Air leaks in between a dust bin and its hinged lid unless something seals the joint. Please fill it.

Looking down on the bin, in mm, its outer corners are at x/y -8/34.5, 82/34.5, 82/134, 58/146 and -8/146, rounded by 3.4. The rim is 1.8 wide, at z 48.5. The lid's flat underside comes down to z 49.85, and a rib on it starts 3.1 inside the outer edge.

The seal stays on the lid when it swings open. Inside there is up to 5,000 Pa of suction, which pulls the lid down. The catch is worked by one thumb, so the seal must be soft. Fine dust, daily opening, 300,000 a year.

Soft foam closes the joint with little force, so a thumb can still work the catch. It is die cut from sheet as one closed frame, which has no joint to leak.

The sheet is 2 mm thick. In the gap of 1.35 mm it is squeezed by 0.65 mm, about a third, which also takes up small errors in two large mouldings. Suction pulls the lid down and presses the joint tighter.

The frame follows the bin's outline and is 3 mm wide. That covers the 1.8 mm rim with 1.2 mm to spare on the inside, gives room for adhesive on the lid, and stops 0.1 mm short of the rib, which serves as a guide when the frame is stuck on.

The part in OpenSCAD (millimetres):

```openscad
// Bin gasket. Under the lid, against the rim of the bin.
//
// Drawn at its free thickness from z = 0; its upper face, z = 2 here, is stuck to the lid's underside at the bin's z 49.85.

$fn = 96;

BIN_GASKET_T = 2;
BIN_GASKET_W = 3;
BIN = [[-8, 34.5], [82, 34.5], [82, 134], [58, 146], [-8, 146]];

module bin_outline(inset = 0) {
    radius = max(3.4 - inset, 0.8);
    offset(r = radius)
        offset(delta = -inset - radius)
            polygon(BIN);
}

linear_extrude(height = BIN_GASKET_T)
    difference() {
        bin_outline();
        bin_outline(BIN_GASKET_W);
    }
```
